Two inductive switches tell a robot whether a magnetic gripper is on or off. They need a target on the actuator's shaft that covers one switch at each end of the stroke, and never both.

Datum: shaft axis, at the shoulder where the shaft's flat begins; z up. The shaft is 7.98 in diameter, has one flat 3 from its axis, and ends at z = 8. The switches are 8 in diameter. They sit on opposite sides at radius 10, looking down, with their faces at z = 9. They screw in from above, and their clearance holes run on down the chamber's wall, so they can be set lower. At each end of the stroke the flat faces 5° past a switch.

The space is a round chamber of 27 diameter, from z = 0 to its ceiling at z = 9. A 190° stroke takes 0.2 s and ends on a hard stop, so the target must not slip. The air inside reaches 65 °C. Build quantity: 400 a year.

Inductive switches respond best to steel, so the flag is milled from S235 flat bar and zinc plated.

It is a hub of 12 with one arm, 8 wide, on the side of the shaft's flat. The 5° offset moves the arm 10 x sin 5° = 0.9 off the switch's centre, so it still spans 7.1 of the 8. The arm ends at 12.4 with rounded corners. They sweep a radius of 12.8 in a chamber of 13.5.

The hub is 6 high. From 6.5 outward the arm rises to 7.5, which leaves 1.5 under the switch face. That is too far: a common flush M8 switch is rated for 1.5 and is sure only to 0.81 x 1.5 = 1.2. So both switches must be screwed in 0.7 further, to z = 8.3, which leaves 0.8. With only one arm, the opposite switch sees nothing.

A D-shaped bore fits the shaft one way only and rests on the shoulder, which fixes angle and height. An M4 set screw through the arm presses on the flat and takes up the play. Thread locker holds the screw, so the hard stops can't work the flag loose.

The part in build123d (millimetres):

```python
"""Sensor flag. It sits on the shoulder of the shaft's flat, and its raised end lies under one proximity switch at each end of travel."""

from build123d import *

LEAD = 0.3  # lead-in chamfer of the bore
MOUTH = 0.2  # chamfer of the tapped hole
SOCKET_FLAT_W = 5.4
SOCKET_PLAY = 0.1
SOCKET_RELIEF_D = 3.2  # at both ends of the socket's flat, for the cutter
SHAFT_D = 8
SHAFT_UNDER = 0.02
FLAT_DEPTH = 1
FLAT_Y = SHAFT_D / 2 - FLAT_DEPTH
FLAG_HUB_D, FLAG_W, FLAG_L, FLAG_H, FLAG_HUB_H, FLAG_ROOT_R, FLAG_CORNER_R = 12, 8, 12.4, 7.5, 6, 4.2, 1
FLAG_STEP_Y = 6.5
SET_SCREW_D = 4
UP = (Align.CENTER, Align.CENTER, Align.MIN)
DOWN = (Align.CENTER, Align.CENTER, Align.MAX)


def mouths(points, normal):
    """Places for holes that enter a face with this outward normal."""
    return [Plane(origin=p, z_dir=normal).location for p in points]


def seat(d, depth, lead=LEAD):
    """A hole with a lead-in chamfer, at the current places."""
    Hole(d / 2, depth)
    Cone(d / 2, d / 2 + lead, lead, align=DOWN, mode=Mode.SUBTRACT)


def socket_outline(turn=0):
    """The bore for the actuator's shaft; its flat lies on +y, before the turn."""
    flat = FLAT_Y + SOCKET_PLAY / 2
    with BuildSketch() as outline:
        Circle((SHAFT_D - SHAFT_UNDER + SOCKET_PLAY) / 2)
        with Locations((0, flat)):
            Rectangle(SHAFT_D, SHAFT_D, align=(Align.CENTER, Align.MIN), mode=Mode.SUBTRACT)
        with Locations((0, flat - SOCKET_RELIEF_D / 2)):
            SlotCenterToCenter(SOCKET_FLAT_W, SOCKET_RELIEF_D)
        fillet([v for v in outline.vertices() if abs(v.X) > SOCKET_FLAT_W / 2 and 0 < v.Y < flat - SOCKET_RELIEF_D / 2], SOCKET_RELIEF_D / 2)
    return Rot(0, 0, turn) * outline.sketch


def flag_outline():
    with BuildSketch() as outline:
        Rectangle(FLAG_W, FLAG_L, align=(Align.CENTER, Align.MIN))
        fillet(outline.vertices().group_by(Axis.Y)[-1], FLAG_CORNER_R)
        Circle(FLAG_HUB_D / 2)
        fillet([v for v in outline.vertices() if 0.1 < v.Y < FLAG_HUB_D / 2], FLAG_ROOT_R)
    return outline.sketch


with BuildPart() as flag:
    extrude(flag_outline(), FLAG_H)
    with Locations((0, 0, FLAG_HUB_H)):
        Box(2 * FLAG_HUB_D, 2 * FLAG_STEP_Y, FLAG_H, align=UP, mode=Mode.SUBTRACT)
    extrude(socket_outline(), FLAG_H, mode=Mode.SUBTRACT)
    chamfer(flag.faces().sort_by(Axis.Z)[0].inner_wires()[0].edges(), LEAD)
    with Locations(mouths([(0, FLAG_L, FLAG_HUB_H / 2)], (0, 1, 0))):
        seat(SET_SCREW_D, FLAG_L, MOUTH)

result = flag.part
```
